- Job: carries 1.2 N·m at 1,440 rpm from a motor's shaft to a floating cross piece, and gives an oil seal its running surface.
- Datum: the 15 mm shoulder on the motor's shaft. All distances run from it towards the pump.
- Motor shaft: 10.98 mm across, 22 mm long. A flat, 4.5 mm from the axis, runs from 2 to 22 mm.
- Cross piece: a slot 6.04 mm wide, mouth at 32.5 mm, floor at 36.5 mm. It needs 0.5 mm of free room lengthways.
- Lip seal for an 18 mm shaft, touching at 28 to 28.5 mm. It is already in place when the motor is offered up, so this part enters it end first.
- The seal's holder, from 22 to 33 mm, has a 19 mm hole.
- Oil on the pump side of the seal, air on the other.
- 2,000 a year.

Seal and tongue want a hard surface, while the fixing to the shaft wants a thread. I turn the piece from 16MnCr5 and case-harden only the first 13 mm, which leaves the rear end soft. The seal's track is then plunge-ground.

It is 36 mm long, so that with its rear face against the shoulder the tongue stops 0.5 mm short of the slot's floor. The assembler just pushes it home. The 11 mm bore is 23 mm deep, 1 mm more than the shaft, so the shoulder is what stops it.

The tongue is 5.96 mm wide, 4 mm long and 16 mm across. A cone 1.8 mm long then opens to the 18 mm track, so no milled edge touches the seal's lip on the way in.

A collar, 26 mm across and 10 mm long, sits at the rear, clear of the seal's holder. It gives an M5 set screw 7.5 mm of wall, where the 18 mm body would offer only 3.5 mm. The screw bears on the shaft's flat.

The model, in CadQuery:

```python
"""Drive coupling. It is pushed home against the motor shaft's shoulder, which leaves 0.5 mm between tongue and slot floor.

z = 0 is the tongue's tip and z = 36 the shoulder: Z runs towards the motor, against the brief's distances.
"""

import cadquery as cq

JOURNAL = 18
PLAY = 0.04
SHAFT_LEAD = (1, 1.8)
TONGUE_W = 6
TONGUE_L = 4
COUPLING_L = 36
COUPLING_COLLAR = (26, 10)
SHAFT_D = 11
SHAFT_HOLE = 23


def tongue(z):
    """Two flats from z upward leave a driving tongue along Y."""
    return (
        cq.Workplane("XY", origin=(0, 0, z))
        .pushPoints([(s * ((TONGUE_W - PLAY) / 2 + 5), 0) for s in (1, -1)])
        .rect(10, JOURNAL)
        .extrude(TONGUE_L)
    )


def shaft_end(r, z):
    """Outline (r, z) of a driving end at z: its milled edges pass inside the seal's lip, which a cone then opens."""
    return [(r - SHAFT_LEAD[0], z), (r - SHAFT_LEAD[0], z + TONGUE_L), (r, z + TONGUE_L + SHAFT_LEAD[1])]


coupling = (
    cq.Workplane("XZ")
    .polyline([(0, 0), *shaft_end(JOURNAL / 2, 0), (JOURNAL / 2, COUPLING_L), (0, COUPLING_L)])
    .close()
    .revolve(360, (0, 0, 0), (0, 1, 0))
)
coupling = coupling.faces(">Z").workplane().circle(COUPLING_COLLAR[0] / 2).extrude(-COUPLING_COLLAR[1])
coupling = coupling.faces(">Z").workplane().hole(SHAFT_D, SHAFT_HOLE)
coupling = coupling.faces(">Z").workplane().hole(SHAFT_D - 0.2, SHAFT_HOLE + 1)

cross_hole = (
    cq.Workplane("YZ", origin=(0, 0, COUPLING_L - COUPLING_COLLAR[1] / 2))
    .circle(5 / 2)
    .extrude(COUPLING_COLLAR[0])
)

result = coupling.cut(cross_hole).cut(tongue(0))
```
